- Brings workshop oil to a machine through its front, from a quick coupling to a hose inside.
- Datum: on the pipe's level run across the front, in line with the inner hose. x along the front, y into the machine, z up.
- Inner end: a cutting-ring union for 22 mm pipe at x = 0, y = 120, pointing inward. It grips 18 mm.
- Two clamps for 22 mm pipe, 30 mm wide, at x = 240 and 385.
- Outer end: a quick coupling, 150 mm long and 36 mm in diameter, which also grips 18 mm. A gloved hand must get round it.
- The frame's front face lies 18 mm behind the pipe's axis. A strut stands at x = 730.
- Two such lines run 55 mm apart in height.
- Oil: 160 bar, 85 L/min.
- Outdoors; knocks from hoses. Two a year.

The couplings take hard knocks, so I use steel tube, S355, 22 x 2 mm, in one piece without welds. At 160 bar the straight wall sees 16 x 22 / (2 x 2) = 88 MPa. The 18 mm bore passes 85 L/min at 5.6 m/s.

Both bends have a 50 mm radius. The first turns 90 degrees from the inner hose to the level run and leaves 70 mm straight for the union. The run is 455 mm between corners, so the second bend starts beyond both clamps.

That bend turns the tail 30 degrees, down and a little forward. Without the forward lean, a coupling of 18 mm radius would touch the frame, which is just 18 mm behind the axis. With it, about 31 mm opens behind the coupling's sleeve for fingers. Pointing down, the hose hangs without kinking. The tail's 95 mm leaves a straight end for the coupling's grip.

The model, in build123d:

```python
"""Service pipe."""

from build123d import *

RIGHT = (1, 0, 0)
FRONT = (0, -1, 0)


def heading(place, way):
    return tuple(round(v, 7) for v in ((place * Pos(*way)).position - place.position).normalized())


PIPE_D = 22
PIPE_FROM = -365
PIPE_KNEE = 90
PIPE_R = 50
PIPE_IN = 120
PIPE_DROP = 30
PIPE_TAIL = 95
PIPE_ROLL = 20  # the tails lean forward, so that a hand gets round the couplings
PIPE_WALL, PIPE_RUN = 2, PIPE_KNEE - PIPE_FROM
PIPE_TAIL_WAY = heading(Rot(-PIPE_ROLL, 0, 0) * Rot(0, PIPE_DROP, 0), RIGHT)
PIPE_END = tuple(Vector(PIPE_RUN, 0, 0) + Vector(PIPE_TAIL_WAY) * PIPE_TAIL)

with BuildPart() as part:
    with BuildLine() as path:
        FilletPolyline((0, PIPE_IN, 0), (0, 0, 0), (PIPE_RUN, 0, 0), PIPE_END, radius=PIPE_R)
    with BuildSketch(Plane(origin=(0, PIPE_IN, 0), z_dir=FRONT)):
        Circle(PIPE_D / 2)
        Circle(PIPE_D / 2 - PIPE_WALL, mode=Mode.SUBTRACT)
    sweep(path=path.wire())

result = part.part
```
